Job: turn with a small gear and swing two discs of a robot reducer in opposite directions. Heights are from the middle between the discs, positive toward the gear.

- Discs: each swings 0.9 mm, half a turn apart. Each has a caged roller set, 9 mm wide, for a 20.5 mm raceway, centred at ±4.55 mm. The rollers run on the shaft.
- Washers, 1 mm thick, lie outside the raceways at ±9.1.
- Taper bearings of 12 mm bore, pressed on; their cones span 10.1 to 21.1 on both sides.
- Gear, 6 mm wide, from 28.5 to 34.5, held by 11 × 1 shaft circlips. Its bore suits an involute spline: module 1, 10 teeth, 20 degrees, shift +0.8, tip 11, teeth thinned by 0.4 mm at the pitch circle.
- Two shafts share one pinion, so raceways and spline must agree within 0.015 degrees.
- Nothing may pass height 38.
- Emergency stop: 10.4 N m, and about 13 kN on each raceway.
- 100,000 a year.

The raceways must be hard and the core tough, so the shaft is 16MnCr5, turned from bar, carburised and ground. The spline is hobbed before hardening. A driver on it then clocks the shaft in the grinder, which ties both eccentrics to a spline tooth.

The eccentrics are 20.5 mm across, offset by 0.9 mm to opposite sides. An 18 mm relief, 1 mm wide, lets the wheel run out between them. Small reliefs at the shoulders do the same for the journals, which are 12.012 mm for a press fit.

The hob needs somewhere to stop, so an 8 mm neck separates journal and spline. It is the weakest section in torsion: 10.4 N m gives 16T/πd³ = 104 N/mm², which the steel bears easily.

The shaft ends at 37.5 mm, half a millimetre inside the limit. A shallow countersink guards each centre hole against knocks, as the centres locate the grinding.

The model, in FreeCAD:

```python
"""Crankshaft."""

import math
import FreeCAD as App
import Part
from FreeCAD import Vector

THROW = 0.9  # of each eccentric
LOBE_W, LOBE_EDGE = 8, 0.5  # of each disc's rim: the working width, and a chamfer at each side
DISC_W = LOBE_W + 2 * LOBE_EDGE  # the crank bores are wider than their rollers
DISC_GAP = 0.1
TAPER_BORE = 12
ROLLER_D = 3
ROLLER_CIRCLE = 23.5
GEAR_CLIP_GROOVE = 10.5
GEAR_CLIP_SLOT = 1.1
GEAR_CLIP_COLLAR = 0.8
WASHER_T = 1
MIDDLE = 27  # where the two discs meet, above the reducer's end face away from the gear; the model's z = 0 lies here
GEAR_TOP, CRANK_TOP = 61.5, 64.5  # above the same end face
SMALL_EDGE = 0.3
CORNER = 0.5  # at the foot of a turned shoulder
ECCENTRIC_D = ROLLER_CIRCLE - ROLLER_D
ECCENTRIC_W = DISC_W + DISC_GAP  # centres each roller set on its disc
RELIEF_W, RELIEF_D = 1, 18  # the grinding wheel runs out between the eccentrics
JOURNAL_RELIEF_D, JOURNAL_RELIEF_W, JOURNAL_RAMP = 11.4, 0.7, 0.5  # and at each shoulder
CONE_BACK = ECCENTRIC_W + WASHER_T
JOURNAL_D = TAPER_BORE + 0.012  # m5: the cones are pressed on
JOURNAL_L, JOURNAL_LEAD, JOURNAL_NOSE_D = 10, 1, 11.2  # it ends under the cone's small rib
JOURNAL_END = CONE_BACK + JOURNAL_L
SPLINE_MODULE, SPLINE_TEETH, SPLINE_SHIFT, SPLINE_D = 1, 10, 0.8, 11
SPLINE_THIN = 0.4  # the hob is set over sideways: at the tips the teeth are narrower than their gaps
SPLINE_PLAY = 0.005  # gears and cranks are sorted into pairs for a push fit
SPLINE_NOSE_D, SPLINE_NOSE_L = 9.4, 0.8
NECK_D, NECK_FILLET = 8, 1  # a hob of 32 mm stops at the spline's end, and its rim clears the journal 6.7 further on
CENTRE_HOLE_D, CENTRE_HOLE_ANGLE, CENTRE_GUARD_D, CENTRE_GUARD_ANGLE = 3, 60, 3.8, 120  # a shallow countersink guards each centre
CENTRE_GUARD = (CENTRE_GUARD_D - CENTRE_HOLE_D) / 2 / math.tan(math.radians(CENTRE_GUARD_ANGLE / 2))
CENTRE_DEPTH = CENTRE_GUARD + CENTRE_HOLE_D / 2 / math.tan(math.radians(CENTRE_HOLE_ANGLE / 2))
GEAR_W = 6
PRESSURE_ANGLE = 20
GEAR_BOTTOM = GEAR_TOP - GEAR_W
SPLINE_START = GEAR_BOTTOM - GEAR_CLIP_SLOT - GEAR_CLIP_COLLAR - MIDDLE
SPLINE_END = CRANK_TOP - MIDDLE
GEAR_GROOVES = (GEAR_BOTTOM - GEAR_CLIP_SLOT - MIDDLE, GEAR_TOP - MIDDLE)
AXIS = Vector(0, 0, 1)


def polar(radius, degrees):
    return Vector(radius * math.cos(math.radians(degrees)), radius * math.sin(math.radians(degrees)), 0)


def half_section(*corners):
    """The section of a turned shape: (diameter, z), with a third number for the radius of a square corner."""
    points = [Vector(c[0] / 2, 0, c[1]) for c in corners]
    edges = []
    start = points[0]
    for k in range(1, len(points)):
        point = points[k]
        if len(corners[k]) > 2:
            radius = corners[k][2]
            before = (points[k - 1] - point).normalize()
            after = (points[k + 1] - point).normalize()
            first, last = point + before * radius, point + after * radius
            middle = point + (before + after) * (radius * (1 - math.sqrt(0.5)))
            edges.append(Part.LineSegment(start, first).toShape())
            edges.append(Part.Arc(first, middle, last).toShape())
            start = last
        else:
            edges.append(Part.LineSegment(start, point).toShape())
            start = point
    edges.append(Part.LineSegment(start, points[0]).toShape())
    return Part.Face(Part.Wire(edges))


def flank(module, teeth, shift, tip_d, root_d, thinning):
    """(radius, half the tooth's angle) along an involute flank, from root to tip."""
    alpha = math.radians(PRESSURE_ANGLE)
    base = module * teeth / 2 * math.cos(alpha)
    half = (math.pi / 2 + 2 * shift * math.tan(alpha) - thinning / module) / teeth + math.tan(alpha) - alpha
    first, last = (math.sqrt(max((d / 2 / base) ** 2 - 1, 0)) for d in (root_d, tip_d))
    rolls = [first + (last - first) * math.sqrt(k / 4) for k in range(5)]
    curve = [(base * math.hypot(1, roll), math.degrees(half - roll + math.atan(roll))) for roll in rolls]
    return [(root_d / 2, curve[0][1])] * (root_d / 2 < base) + curve


def all_round(edges, count):
    """The face inside an outline that repeats count times about the axis."""
    return Part.Face(Part.Wire([edge.rotated(Vector(), AXIS, 360 * k / count) for k in range(count) for edge in edges]))


def toothed(teeth, side):
    """The outline of a wheel whose teeth have that flank; one tooth points along +x."""
    (root, foot), (tip, land), pitch = side[0], side[-1], 360 / teeth
    points = [polar(r, a) for r, a in side]
    curve = Part.BSplineCurve()
    curve.interpolate(points[-5:])
    rise = [curve.toShape()]
    if len(points) > 5:
        rise = [Part.LineSegment(points[0], points[1]).toShape()] + rise  # radial under the base circle
    tooth = [edge.mirror(Vector(), Vector(0, 1, 0)) for edge in rise]
    tooth.append(Part.Arc(polar(tip, -land), polar(tip, 0), polar(tip, land)).toShape())
    tooth += reversed(rise)
    tooth.append(Part.Arc(polar(root, foot), polar(root, pitch / 2), polar(root, pitch - foot)).toShape())
    return all_round(tooth, teeth)


SPLINE_ROOT = SPLINE_MODULE * (SPLINE_TEETH - 2.5 + 2 * SPLINE_SHIFT)
SPLINE_FLANK = flank(SPLINE_MODULE, SPLINE_TEETH, SPLINE_SHIFT, TAPER_BORE, SPLINE_ROOT, SPLINE_THIN + SPLINE_PLAY)

centre = [(0, CENTRE_DEPTH), (CENTRE_HOLE_D, CENTRE_GUARD), (CENTRE_GUARD_D, 0)]
floor_end = ECCENTRIC_W + JOURNAL_RELIEF_W
relief = [(JOURNAL_RELIEF_D, ECCENTRIC_W, CORNER), (JOURNAL_RELIEF_D, floor_end), (JOURNAL_D, floor_end + JOURNAL_RAMP)]
grooves = [corner for z in GEAR_GROOVES for corner in
           [(SPLINE_D, z), (GEAR_CLIP_GROOVE, z), (GEAR_CLIP_GROOVE, z + GEAR_CLIP_SLOT), (SPLINE_D, z + GEAR_CLIP_SLOT)]]
section = half_section(
    *[(d, depth - JOURNAL_END) for d, depth in centre], (JOURNAL_NOSE_D, -JOURNAL_END), (JOURNAL_D, JOURNAL_LEAD - JOURNAL_END),
    *[(d, -z, *size) for d, z, *size in reversed(relief)], (RELIEF_D, -ECCENTRIC_W), (RELIEF_D, ECCENTRIC_W), *relief,
    (JOURNAL_D, JOURNAL_END - JOURNAL_LEAD), (JOURNAL_NOSE_D, JOURNAL_END),
    (NECK_D, JOURNAL_END, NECK_FILLET), (NECK_D, SPLINE_START, CORNER), (SPLINE_D, SPLINE_START), *grooves,
    (SPLINE_D, SPLINE_END - SPLINE_NOSE_L), (SPLINE_NOSE_D, SPLINE_END), *[(d, SPLINE_END - depth) for d, depth in reversed(centre)])
section.rotate(Vector(), AXIS, 180 / SPLINE_TEETH)  # the seam falls in a gap between spline teeth
crank = section.revolve(Vector(), AXIS, 360)

spline_l = SPLINE_END - SPLINE_START
spline = toothed(SPLINE_TEETH, SPLINE_FLANK).extrude(Vector(0, 0, spline_l))
gaps = Part.makeCylinder(TAPER_BORE, spline_l).cut(spline)
crank = crank.cut(gaps.translated(Vector(0, 0, SPLINE_START)))

eccentrics = []
for side in (1, -1):  # the eccentrics are opposed, and in line with a spline tooth
    bottom = RELIEF_W / 2 if side > 0 else -ECCENTRIC_W
    eccentrics.append(Part.makeCylinder(ECCENTRIC_D / 2, ECCENTRIC_W - RELIEF_W / 2, Vector(side * THROW, 0, bottom)))
crank = crank.multiFuse(eccentrics).removeSplitter()
rims = [e for e in crank.Edges if isinstance(e.Curve, Part.Circle)
        and abs(e.Curve.Radius - ECCENTRIC_D / 2) < 0.01 and abs(e.CenterOfMass.z) > RELIEF_W]
crank = crank.makeChamfer(SMALL_EDGE, rims)

result = crank
Part.show(result)
```
